A 450 kg submarine model hangs from a crane by two points on its inner container. The hull's plastic skin lies above them and must carry nothing. Four of these lifting points are needed a year.

- Below: a flat, 40 mm square, on the container's aluminium rim, with an M16 thread 21 mm deep.
- Above: the deck's surface, 69 mm over that flat. The point should end level with it. The hole for it there is 42 mm across.
- The crane crew screws in M16 eye bolts to DIN 580, with a 35 mm collar, and lifts plumb from a spreader.
- Between lifts, plugs with threads up to 34 mm long close the same hole.
- Load: half the model's weight, 2.2 kN, plus some unevenness.
- It stays in fresh water and must come out for service.

The load has to pass from eye bolt to container without touching the skin, so this is a plain post through a hole in the deck. I turn it from 316 stainless bar. The eye bolts are screwed in and out at every lift, and a thread in aluminium would wear.

The post is 38 mm across, enough to seat the bolt's 35 mm collar, and 69 mm high, so it ends at the deck. Its upper thread is 40 mm deep, which takes the 34 mm plugs as well as the eye bolt.

Below, an 18 mm M16 stud enters the rim and the broad shoulder seats on the flat. The stud is thinnest in its 13 mm relief groove, where 2.2 kN gives 17 MPa. An 8 mm cross hole, 15 mm above the shoulder, takes a bar for tightening. There are 10 mm of solid metal between it and the upper thread. The stud must go in with medium thread lock: both threads are right-hand, so an eye bolt or plug that sticks could otherwise unscrew the post from the rim, and with the skin on no bar reaches the cross hole.

The part in build123d (millimetres):

```python
"""Lifting socket."""

from build123d import *

LIFT_D = 38
LIFT_THREAD = 16
LIFT_STUD = 18
LIFT_DEPTH = 40
LIFT_SEAT, LIFT_TOP = 204, 273
UP = (Align.CENTER, Align.CENTER, Align.MIN)
DOWN = (Align.CENTER, Align.CENTER, Align.MAX)


def half_section(*corners):
    """Half of a turned outline from (diameter, z) corners; a third figure chamfers that corner."""
    spots, points = [Vector(c[0] / 2, c[1]) for c in corners], []
    for k, (corner, spot) in enumerate(zip(corners, spots)):
        points += [spot + (other - spot).normalized() * corner[2] for other in (spots[k - 1], spots[(k + 1) % len(spots)])] if len(corner) > 2 else [spot]
    with BuildSketch(Plane.XZ) as sketch:
        with BuildLine():
            Polyline(*points, close=True)
        make_face()
    return sketch.sketch


def holes(d, spots, z0, z1):
    """Holes along Z between two heights, in the part being built."""
    with Locations(*[(x, y, min(z0, z1)) for x, y in spots]):
        Cylinder(d / 2, abs(z1 - z0), align=UP, mode=Mode.SUBTRACT)


def bore(d, depth, *mouths, above=0):
    """Holes that go down from the planes given, in the part being built."""
    with Locations(*[mouth.location * Location((0, 0, above), (0, 0, 35)) for mouth in mouths]):
        Cylinder(d / 2, depth + above, align=DOWN, mode=Mode.SUBTRACT)


def facing(at, way):
    return Plane(at, z_dir=way)


top = LIFT_TOP - LIFT_SEAT
with BuildPart() as part:
    revolve(half_section((0, -LIFT_STUD), (LIFT_THREAD, -LIFT_STUD, 1.5), (LIFT_THREAD, -3), (13, -3), (13, 0), (LIFT_D, 0, 0.5), (LIFT_D, top, 1), (0, top)), Axis.Z)
    holes(LIFT_THREAD, [(0, 0)], top - LIFT_DEPTH, top)
    bore(8, LIFT_D, facing((LIFT_D / 2, 0, 15), (1, 0, 0)))  # for a tommy bar

result = part.part
```
